A fogger's engine breathes through a one-way valve: a loose plastic disc that opens with each intake stroke and slams shut with each pulse. This part guides the disc and limits its travel.

- Disc: 26 mm across, 0.5 mm thick, with a 7.4 mm hole.
- Seat: a flat plate, 5 mm thick, with eight 5.5 mm air holes on an 18 mm circle and an M4 thread in the middle.
- Travel wanted: 1.2 mm.
- Room behind the seat: 31 mm across and 7 mm deep, the M4 button head (2.2 mm high) included.
- Air must pass round the disc, and the returning pulse must be able to push it shut.
- Petrol vapour, and constant hammering by the disc.

One turned piece does both jobs. A 7 mm stem stands on the seat and guides the disc with 0.2 mm of play all round. Its height sets the travel: 0.5 mm of disc plus 1.2 mm makes 1.7 mm. Cutting stem and stop face in one setting holds that size without shims.

The stop itself is a 22 mm plate, 1.5 mm thick. It backs most of the disc, so the thin plastic doesn't fold when it opens. The outer 2 mm of the disc stays uncovered, where the returning pulse can get hold of it. The front edge is chamfered 0.3 mm, so it doesn't cut the disc.

With the screw's head the stack is 3.2 + 2.2 = 5.4 mm high, which leaves 1.6 mm of the room free. A 4.2 mm hole takes the M4 screw.

Stainless 304 stands petrol and hammering, and is turned from bar.

CAD program (OpenSCAD, mm):

```openscad
// Valve stop.

$fn = 96;

DIAPHRAGM_T = 0.5;
VALVE_LIFT = 1.2;
VALVE_STEM_D = 7;
VALVE_STOP_T = 1.5;
VALVE_STOP_H = DIAPHRAGM_T + VALVE_LIFT + VALVE_STOP_T;

BORE_R = 2.1;
STOP_R = 11;
CHAMFER = 0.3;

stem = VALVE_STEM_D / 2;
back = DIAPHRAGM_T + VALVE_LIFT;

rotate_extrude()
    polygon([
        [BORE_R, 0],
        [stem, 0],
        [stem, back],
        [STOP_R - CHAMFER, back],
        [STOP_R, back + CHAMFER],
        [STOP_R, VALVE_STOP_H],
        [BORE_R, VALVE_STOP_H]
    ]);
```
